- Closes the top and back of an electronics box on a field cart. It must come off upward with the box in place, leaving plugs and box undisturbed.
- Datum: the box's front face, centreline and underside. Outside, the box is 67 mm deep, 108 wide and 138 high.
- The floor, 1.5 mm thick, juts out at the back to 70.5 mm behind the front. It has two slots of 2.1 x 12.6 mm, centred 66.25 mm behind the front and 30 mm either side.
- A front lip, its top at 136.5 mm, has M3 nuts 15 mm behind the front and 34 mm either side.
- The side walls end at 136 mm high and 65.2 mm behind the front, and their rear corners are rounded to 2 mm.
- Dew and spray; the box is not sealed. No load but handling. Ten yearly.

Lifting straight up suits an L: top and back in one piece, with a single bend. The lip leaves exactly 1.5 mm below the box's full height, so the cover is 1.5 mm sheet. 5052-H32 bends to a 1.5 mm inside radius without cracking and needs no paint against dew.

Screws at the back's lower edge would be hard to reach on the cart. Two tabs, 12 mm wide and 4 mm long, drop into the floor slots with 0.3 mm of play all round, and their corners are chamfered to find the way in. The back's edge stops 0.3 mm above the floor, so the top settles on the lip first.

Two M3 screws through 3.4 mm holes in the top then hold everything. The cover is 107.4 mm wide, which keeps its edges just inside the box's faces while still covering the side walls.

The part in build123d (millimetres):

```python
"""Head cover. x runs from the box's front, at x = -479, to its back; z is up, and the box's underside is at z = 273."""

from build123d import *

SIDES = (-1, 1)
M3_CLEAR = 3.4
SHEET = 1.5
BOX_FRONT, BOX_D, BOX_W, BOX_H, BOX_Z = -479, 67, 108, 138, 342
LIP_SCREW_X = 15
LIP_SCREW_Y = 34
COVER_ROOM = 0.3
TAB_Y = 30
TAB_W = 12
TAB_L = 4


def folded(plane, points, t, r):
    """Section of a sheet that is folded at right angles along this centre line."""
    line = [Vector(*p) for p in points]
    ways = [(b - a).normalized() for a, b in zip(line, line[1:])]
    normals = [Vector(-w.Y, w.X) * (t / 2) for w in ways]
    shifts = [normals[0], *(a + b for a, b in zip(normals, normals[1:])), normals[-1]]
    with BuildSketch(plane) as section:
        with BuildLine():
            Polyline(*(p + s for p, s in zip(line, shifts)), *[p - s for p, s in zip(line, shifts)][::-1], close=True)
        make_face()
        for corner, shift, a, b in zip(line[1:], shifts[1:], ways, ways[1:]):
            inward = 1 if a.cross(b).Z > 0 else -1
            for point, radius in ((corner + shift * inward, r), (corner - shift * inward, r + t)):
                fillet(section.vertices().sort_by_distance(point)[0], radius)
    return section.sketch


BOX_BOTTOM, BOX_TOP, BOX_BACK = BOX_Z - BOX_H / 2, BOX_Z + BOX_H / 2, BOX_FRONT + BOX_D
LIP_SCREWS = [(BOX_FRONT + LIP_SCREW_X, s * LIP_SCREW_Y) for s in SIDES]
TAB_X = BOX_BACK - SHEET / 2

low, high = BOX_BOTTOM + SHEET + COVER_ROOM, BOX_TOP - SHEET / 2
with BuildPart() as p:
    extrude(folded(Plane.XZ, [(TAB_X, low), (TAB_X, high), (BOX_FRONT, high)], SHEET, SHEET), amount=BOX_W / 2 - COVER_ROOM, both=True)
    fillet(p.edges().filter_by(Axis.Z).group_by(Axis.X)[0], 2 * SHEET)
    with BuildSketch(Plane.YZ.offset(TAB_X)) as tabs:
        with Locations(*[(s * TAB_Y, low) for s in SIDES]):
            Rectangle(TAB_W, TAB_L, align=(Align.CENTER, Align.MAX))
        chamfer(tabs.vertices().group_by(Axis.Y)[0], SHEET)
    extrude(amount=SHEET / 2, both=True)
    with Locations(*[(x, y, high) for x, y in LIP_SCREWS]):
        Cylinder(M3_CLEAR / 2, SHEET, mode=Mode.SUBTRACT)

result = p.part
```
